- Top half of the closed body of a six-rotor display aircraft. Datum: body centre, on the plane of the arm axes.
- Meets the lower half on that plane: hub 254 mm across, with six stubs at 60°. Each stub is 39 across at radius 235 and widens toward the hub at 4.5° a side.
- Each stub holds a metal socket, 35.2 across at the stub's end and 38.5 across 21 mm further in, already fixed in the lower half. Two M2.5 screws per socket enter this half at radius 221, 45° either side of the top.
- Nylon strips 14 wide and 2.4 thick, already bonded inside the lower half, back the seam from stub to stub. This half is glued to their upper 7 mm.
- An aluminium ring 3 thick, 190 inside and 205 outside, is bonded under the rim of the top opening. It keeps the open hub round when the rotors pull unevenly.
- Rotor thrust: 21 N upward at radius 450 on each arm.
- A 188 mm disc and battery packs 175 mm corner to corner must pass in from above.
- A lid seals on a 4 mm wide gasket at height 41, from radius 95.5. Two latches, front and rear, each take two M2.5 screws 10.5 apart.
- A mast with a 14 mm spigot stands on one stub at radius 175.
- Dry weather, 0 to 35 °C. 50 a year.

Fifty a year won't pay for an injection mould, so this is vacuum-formed polycarbonate with a 1.8 mm wall, trimmed and drilled afterwards. The joint plane is the body's widest section, so the half lifts off its tool without undercuts.

The stubs narrow outward. Once both halves are closed round a socket, the taper stops it from pulling out. A 22 mm blend leads each stub into the hub, where the arm's bending moment enters.

The top turns inward as a flat ledge from radius 104 to a 190 mm opening. That passes the 188 mm disc with 1 mm all round, and leaves a flat seat for the gasket.

The twelve socket screw holes are 3.2 mm for M2.5. The lower half has already set the sockets, so this half needs the play. Latch holes are 2.7, and the mast's hole is 14.5.

CAD program (build123d, mm):

```python
"""Upper shell."""

import functools
import math
from build123d import *

ROTORS = 6
WALL = 1.8
FLANK = math.degrees(math.atan2(5, -4))  # heading of the straight band that carries the latches
HUB = [(94, -39, 0), (113, -33, 38), (124, -17, 70), (127, 0, 90), (116, 26, FLANK), (104, 41, FLANK), (96, 51, FLANK), (64, 76, 152), (0, 92, 180)]  # radius, height, heading
BELLY_Z = HUB[0][1]
RIM_R, RIM_Z = HUB[5][:2]
HATCH_R = 95
STUB_R, STUB_D, STUB_TAPER, STUB_BLEND = 235, 39, 4.5, 22
STUB_SCREW_R = 221
SCREW_CLOCK = (45, 135, 225, 315)
BOND = 0.15  # glue line on formed faces
LATCH_DROP = 4.5
LATCH_HOLES = (-6.5, -17)
LATCH_T = 0.8
MAST_R = 175
MAST_SPIGOT = 14
BUTTON_R, BUTTON_HOLE = 172, 8
SPACER_PILOT = 6
RADIO_AT = (72, 40)
AERIAL_AT, AERIAL_HOLE, JACK_HOLE = (33, 81), 6, 7
ARCH_Y = 62
CLAMP_BOLTS = 18
GEAR_BOLT_X = 56
UP = (Align.CENTER, Align.CENTER, Align.MIN)
DOWN = (Align.CENTER, Align.CENTER, Align.MAX)
SIDES = (-1, 1)


def polar(length, angle):
    return length * math.cos(math.radians(angle)), length * math.sin(math.radians(angle))


def stub_radius(r, wall=0):
    return STUB_D / 2 - wall + (STUB_R - r) * math.tan(math.radians(STUB_TAPER))


TURNS = [Rot(0, 0, k * 360 / ROTORS) for k in range(ROTORS)]
STUB_SCREWS = [turn * Rot(clock, 0, 0) * Pos(STUB_SCREW_R, 0, stub_radius(STUB_SCREW_R)) * Rot(0, STUB_TAPER, 0) for turn in TURNS for clock in SCREW_CLOCK]
LATCHES = [Rot(0, 0, side * 90) * Pos(RIM_R, 0, RIM_Z) * Rot(0, 180 - FLANK, 0) * Rot(0, 0, 180) * Pos(-LATCH_DROP, 0, 0.03) for side in SIDES]
LATCH_SCREWS = [latch * Pos(x, 0, LATCH_T) for latch in LATCHES for x in LATCH_HOLES]
BUTTON = Rot(0, 180, 0) * Pos(BUTTON_R, 0, stub_radius(BUTTON_R)) * Rot(0, STUB_TAPER, 0)
GEAR_BOLTS = [(i * GEAR_BOLT_X, j * ARCH_Y + k * CLAMP_BOLTS / 2) for j in SIDES for i in SIDES for k in SIDES]


def rounded_body(rows, wall=0):
    """A smooth solid about z through (radius, height, heading) rows, or the room a wall further in."""
    points = [(r - polar(wall, heading)[1] * bool(r), z + polar(wall, heading)[0]) for r, z, heading in rows]
    with BuildPart() as piece:
        with BuildSketch(Plane.XZ.rotated((0, 0, -30))):
            with BuildLine():
                Spline(*points, tangents=[polar(1, row[2]) for row in rows], tangent_scalars=[1] * len(rows))
                Polyline(*dict.fromkeys([points[-1], (0, points[-1][1]), (0, points[0][1]), points[0]]))
            make_face()
        revolve(axis=Axis.Z)
    return piece.part


def stub_cone(wall=0, root=70):
    with BuildPart() as cone:
        with Locations(Location((root, 0, 0), (0, 90, 0))):
            Cone(stub_radius(root, wall), stub_radius(STUB_R, wall), STUB_R - root, align=UP)
    return cone.part


@functools.cache
def hull(wall=0, stubs=ROTORS):
    """The hub with its blended stubs, or the room a wall further in."""
    hub, cone = rounded_body(HUB, wall), stub_cone(wall)
    with BuildPart() as star:
        add(hub)
        with Locations(*TURNS[:stubs]):
            add(cone)
        fillet(star.edges().filter_by(GeomType.BSPLINE).filter_by(lambda edge: edge.is_closed), STUB_BLEND + wall)
    return star.part


def shell_room(side):
    """What the upper (1) or lower (-1) shell encloses."""
    room = hull(WALL)
    with BuildPart() as half:
        add(room)
        Box(3 * STUB_R, 3 * STUB_R, RIM_Z - WALL, align=UP if side > 0 else DOWN, mode=Mode.INTERSECT)
    return half.part


def shell_holes(side):
    """Place and diameter of each drilled hole of the upper (1) or lower (-1) shell."""
    holes = [(place, 3.2 if side > 0 else 2.7) for place in STUB_SCREWS if place.position.Z * side > 0]  # the lower shell alone sets the sockets
    if side > 0:
        return holes + [(place, 2.7) for place in LATCH_SCREWS] + [(Pos(-MAST_R, 0, stub_radius(MAST_R)), MAST_SPIGOT + 0.5)]
    belly = [*[(at, SPACER_PILOT + 2 * BOND) for at in GEAR_BOLTS], (AERIAL_AT, AERIAL_HOLE), (RADIO_AT, JACK_HOLE)]
    return holes + [(BUTTON, BUTTON_HOLE)] + [(Location((*at, BELLY_Z), (180, 0, 0)), d) for at, d in belly]


side = 1

outside, room = hull(), shell_room(side)
with BuildPart() as half:
    add(outside)
    Box(3 * STUB_R, 3 * STUB_R, RIM_Z, align=UP if side > 0 else DOWN, mode=Mode.INTERSECT)
    add(room, mode=Mode.SUBTRACT)
    if side > 0:
        Cylinder(HATCH_R, 2 * RIM_Z, align=UP, mode=Mode.SUBTRACT)
    for size in sorted({d for _, d in shell_holes(side)}):
        with Locations(*[place for place, d in shell_holes(side) if d == size]):
            Cylinder(size / 2, 10, mode=Mode.SUBTRACT)

result = half.part
```
